- Job: hold a mower gearmotor on its chassis and carry the wheel shaft. Stations run from the chassis face, plus toward the motor.
- Chassis: 60 mm square pad; 23 mm locating hole, 4 mm deep; four M5 screws from the wheel side on a 55 mm circle, on the diagonals; 1.5 mm foam gasket, to be squeezed by a third.
- Bearings: two 608 (8 × 22 × 7) at 2–9 and 13–20. The first is fixed both ways, with a 22 × 1 circlip on its motor side; the second floats.
- Seal: 10 × 18 × 4, at −3.5 to 0.5.
- Gear case: from 16, 40 mm outside, 26.1 mm bore; tabs 6.6 wide and 2 long, top and bottom, outside radius 17.2.
- Two M3 tie screws at the sides on a 33 mm circle; heads at 1–4, on 7 mm spring washers.
- Loads: 300 N radial at −18.5, 110 N axial, 4.5 N·m.
- Wheel side wet; 40,000 a year.

The flange joins a wet chassis face to two accurate bearing seats. Die-cast A380 forms the plate, hub and bosses in one shot at this volume; only the bore and the holes are machined.

The kerb load puts 300 × 35 / 11 = 955 N on the outer bearing, or 6 MPa over its 22 × 7 seat. That seat is 0.01 mm tight and the inner one 0.01 mm free, so only one bearing fixes the shaft. A 1.5 mm shoulder stops both seal and outer bearing. The inner seat runs on into the 26 mm pilot that centres the gear case, which saves length.

The chassis threads are 12 mm deep in blind bosses. About 4 mm of metal closes each one, so water cannot pass. A 1 mm recess sets the gasket's squeeze, while a rim and four lands bear on the chassis. Pockets 11.5 mm deep keep the hub from being one thick lump.

CAD program (CadQuery, mm):

```python
"""Flange."""

import math
import cadquery as cq

BEARING_PRESS = 0.01
BEARING_SLIP = 0.01
LEAD = 0.3
DIE_DRAFT = 1.5
CORE_DRAFT = 2.8
PLATE, PLATE_T, PLATE_R = 60, 3, 5
CASE_D, HUB_END = 40, 16
BOSSES, BOSS_TURN, BOSS_CIRCLE, BOSS_D, BOSS_END = 4, 45, 55, 10.6, 21
WEB_R, ROOT_R = 1.7, 1.4
PAD_CIRCLE, PAD_D, PAD_END = 35, 9, 5.5
PANEL_W, PANEL_H, PANEL_Y, PANEL_DEEP = 10, 4, 25.2, 0.3
MOUNT_D = 5
MOUNT_CORE = 4.2
MOUNT_THREAD = 12
MOUNT_DEEP = 16
SPIGOT_D, SPIGOT_L = 23, 4  # enters the chassis wall
POCKET_IN, POCKET_OUT, POCKET_DEEP, RIB_W = 14, 17.8, 11.5, 3  # cored from the wheel side
GASKET_SINK = 1
RIM_W, LAND_D = 2, 8.6  # a rim, and a land round each chassis hole, bear on the chassis
PILOT_D = 26
PILOT_L = 4
PILOT_ROOT = 0.4
TIES = 2
TIE_CIRCLE = 33
TIE_HOLE = 3.2
TIE_HEAD_AT = 4
CONE_D = 7
CONE_H = 0.7
TIE_SINK_D, TIE_SINK = CONE_D + 0.2, TIE_HEAD_AT + CONE_H
TAB_W, TAB_L, TAB_IN, TAB_PLAY = 6.6, 2, 17.2, 0.1
SEAT_EDGE = 0.5
BEARING_608 = dict(bore=8, outside=22, width=7, inner=12.5, ball=4)
SEAT_D, FREE_SEAT_D = BEARING_608["outside"] - BEARING_PRESS, BEARING_608["outside"] + BEARING_SLIP
OUTER_BEARING_AT = 2  # it is held both ways, and the inner bearing floats
SPACER_AT = OUTER_BEARING_AT + BEARING_608["width"]
BORE_GROOVE_D = 23
BORE_GROOVE_W = 1.1
SEAL_D, SEAL_W, SHOULDER_D = 18, 4, 15.5  # one shoulder stops both the seal and the outer bearing
SEAL_AT = SEAT_EDGE - SPIGOT_L


def slope(degrees):
    return math.tan(math.radians(degrees))


def spaced(count, first=0):
    """Angles evenly round a circle."""
    return [first + 360 * k / count for k in range(count)]


def around(body, radius, count, first=0):
    """Copies of the body evenly round a circle, turned with it."""
    return (
        cq.Workplane("XY")
        .polarArray(radius, first, 360, count)
        .eachpoint(lambda loc: body.val().moved(loc))
    )


def half_section(*corners):
    """A section to revolve about z, from corners (radius, z) or (radius, z, fillet)."""
    points = [corner[:2] for corner in corners]
    section = cq.Sketch().polygon([*points, points[0]])
    for r, z, radius in (corner for corner in corners if len(corner) == 3):
        section = section.vertices(cq.selectors.NearestToPointSelector((r, z, 0))).fillet(radius).reset()
    return cq.Workplane("XZ").placeSketch(section)


def rounded_plate(width, height, radius, thickness, degrees):
    """A plate with rounded corners, its walls leaning in by the draft."""
    outline = cq.Sketch().rect(width, height).vertices().fillet(radius).reset()
    return cq.Workplane("XY").placeSketch(outline).extrude(thickness, taper=degrees)


def tab_notches(z, outside, play):
    """The notches, sunk from z, for the two tabs that key one length of the case to the next."""
    end = z - TAB_L - TAB_PLAY
    lean = (z - end) * slope(DIE_DRAFT)
    r_in, r_out, half = TAB_IN - play, outside / 2, TAB_W / 2 + play
    ring = half_section((r_in, z), (r_out, z), (r_out - lean, end), (r_in + lean, end)).revolve()
    slot = (
        cq.Workplane("XZ")
        .polyline([(-half, z), (half, z), (half - lean, end), (lean - half, end)])
        .close()
        .extrude(outside, both=True)
    )
    return ring.intersect(slot)


def pilot_section(z, length):
    """The cast pilot that centres a ring gear, standing on the face at z."""
    r, under = PILOT_D / 2, z - 1
    tip = r - length * slope(CORE_DRAFT)
    return half_section((0, under), (r + 1, under), (r + 1, z), (r, z, PILOT_ROOT), (tip, z + length, 0.6), (0, z + length))


def make_gasket_seat():
    """The recess between the rim and the lands."""
    side, land = PLATE - 2 * RIM_W, LAND_D / 2
    seat = rounded_plate(side, side, PLATE_R - RIM_W, GASKET_SINK, 10)
    land_body = half_section((0, 0), (land, 0), (land + GASKET_SINK * slope(10), GASKET_SINK), (0, GASKET_SINK)).revolve()
    return seat.cut(around(land_body, BOSS_CIRCLE / 2, BOSSES, BOSS_TURN))


def hub_foot():
    """The hub and the four bosses where they leave the plate, joined by waisted webs."""
    hub = CASE_D / 2 + (HUB_END - PLATE_T) * slope(DIE_DRAFT)
    boss = BOSS_D / 2 + (BOSS_END - PLATE_T) * slope(DIE_DRAFT)
    far, to_hub, to_boss = BOSS_CIRCLE / 2, hub + WEB_R, boss + WEB_R
    along = (to_hub**2 - to_boss**2 + far**2) / (2 * far)
    across = math.sqrt(to_hub**2 - along**2)

    def spot(x, y, degrees):
        a = math.radians(degrees)
        return x * math.cos(a) - y * math.sin(a), x * math.sin(a) + y * math.cos(a)

    def on_hub(side, degrees):
        return spot(along * hub / to_hub, side * across * hub / to_hub, degrees)

    def on_boss(side, degrees):
        return spot(far + (along - far) * boss / to_boss, side * across * boss / to_boss, degrees)

    foot = cq.Workplane("XY", origin=(0, 0, PLATE_T)).moveTo(*on_hub(-1, BOSS_TURN))
    for angle in spaced(BOSSES, BOSS_TURN):
        foot = (
            foot.threePointArc(spot(along, WEB_R - across, angle), on_boss(-1, angle))
            .threePointArc(spot(far + boss, 0, angle), on_boss(1, angle))
            .threePointArc(spot(along, across - WEB_R, angle), on_hub(1, angle))
            .threePointArc(spot(hub, 0, angle + 180 / BOSSES), on_hub(-1, angle + 360 / BOSSES))
        )
    return foot.close()


def make_pockets():
    outline = (
        cq.Sketch()
        .circle(POCKET_OUT)
        .circle(POCKET_IN, mode="s")
        .rect(RIB_W, CASE_D, mode="s")
        .rect(CASE_D, TIE_SINK_D + RIB_W, mode="s")
        .vertices()
        .fillet(1.5)
        .reset()
    )
    return (
        cq.Workplane("XY", origin=(0, 0, GASKET_SINK))
        .placeSketch(outline)
        .extrude(POCKET_DEEP, taper=CORE_DRAFT)
        .faces(">Z")
        .edges()
        .fillet(0.6)
    )


def make_flange_body():
    """The flange without its bore and holes."""
    flange = rounded_plate(PLATE, PLATE, PLATE_R, PLATE_T, DIE_DRAFT).faces(">Z").edges().fillet(0.5)
    flange = flange.union(hub_foot().extrude(HUB_END - PLATE_T, taper=DIE_DRAFT))
    plate_top = flange.faces("|Z").faces(">Z[-2]").val()
    flange = flange.newObject(plate_top.innerWires()[0].Edges()).fillet(ROOT_R)
    flange = flange.union(around(make_boss_tip(), BOSS_CIRCLE / 2, BOSSES, BOSS_TURN))
    # Pads behind the tie screws' heads
    flange = flange.union(around(make_pad(), PAD_CIRCLE / 2, TIES))
    # Sunk panel for the founder's mark
    panel = (
        rounded_plate(PANEL_W, PANEL_H, 0.8, PANEL_DEEP, 20)
        .rotate((0, 0, 0), (1, 0, 0), 180)
        .translate((0, PANEL_Y, PLATE_T))
    )
    flange = flange.cut(panel)
    # Pilot for the front ring, and notches for its tabs
    flange = flange.union(pilot_section(HUB_END, PILOT_L).revolve())
    flange = flange.cut(tab_notches(HUB_END, CASE_D + 3, 1.5 * TAB_PLAY))
    # Wheel side: gasket recess, spigot and pockets
    flange = flange.cut(make_gasket_seat())
    spigot_tip = SPIGOT_D / 2 - SPIGOT_L * slope(2)
    spigot = half_section((0, GASKET_SINK), (SPIGOT_D / 2, GASKET_SINK), (spigot_tip, -SPIGOT_L, 0.5), (0, -SPIGOT_L)).revolve()
    return flange.union(spigot).cut(make_pockets())


def make_boss_tip():
    root = BOSS_D / 2 + (BOSS_END - HUB_END) * slope(DIE_DRAFT)
    tip = half_section((0, HUB_END), (root, HUB_END), (BOSS_D / 2, BOSS_END, 0.5), (0, BOSS_END)).revolve()
    return tip.rotate((0, 0, 0), (0, 0, 1), 180)  # its seam faces the hub


def make_pad():
    r = PAD_D / 2
    return half_section((0, 1), (r + 1.5, 1), (r + 1.5, PLATE_T), (r + 0.1, PLATE_T, 0.9), (r - 0.1, PAD_END, 0.5), (0, PAD_END)).revolve()


def make_blind_hole(thread_d, thread_deep, core_d, deep):
    """A tapped hole along z, ending in the drill's point."""
    return half_section((0, 0), (thread_d / 2 + LEAD, 0), (thread_d / 2, LEAD), (thread_d / 2, thread_deep), (core_d / 2, thread_deep),
                        (core_d / 2, deep), (0, deep + core_d / 2 * slope(20))).revolve()


seal, shoulder, seat, free = SEAL_D / 2, SHOULDER_D / 2, SEAT_D / 2, FREE_SEAT_D / 2
floor, top = SEAL_AT + SEAL_W, HUB_END + PILOT_L
# The seal's seat, the shoulder, the outer bearing's seat, its circlip's groove and the inner bearing's seat
bore = half_section((0, -SPIGOT_L), (seal + SEAT_EDGE, -SPIGOT_L), (seal, SEAL_AT), (seal, floor), (shoulder, floor), (shoulder, OUTER_BEARING_AT),
                    (seat, OUTER_BEARING_AT), (seat, SPACER_AT), (free, SPACER_AT), (free, top - LEAD), (free + LEAD, top), (0, top)).revolve()
groove = cq.Workplane("XY", origin=(0, 0, SPACER_AT)).circle(BORE_GROOVE_D / 2).extrude(BORE_GROOVE_W)
mount_hole = make_blind_hole(MOUNT_D, MOUNT_THREAD, MOUNT_CORE, MOUNT_DEEP)
ties = cq.Workplane("XY").polarArray(TIE_CIRCLE / 2, 0, 360, TIES)

result = (
    make_flange_body()
    .cut(bore)
    .cut(groove)
    .cut(around(mount_hole, BOSS_CIRCLE / 2, BOSSES, BOSS_TURN))
    .cut(ties.circle(TIE_SINK_D / 2).extrude(TIE_SINK))
    .cut(cq.Workplane("XY").polarArray(TIE_CIRCLE / 2, 0, 360, TIES).circle(TIE_HOLE / 2).extrude(HUB_END))
)
```
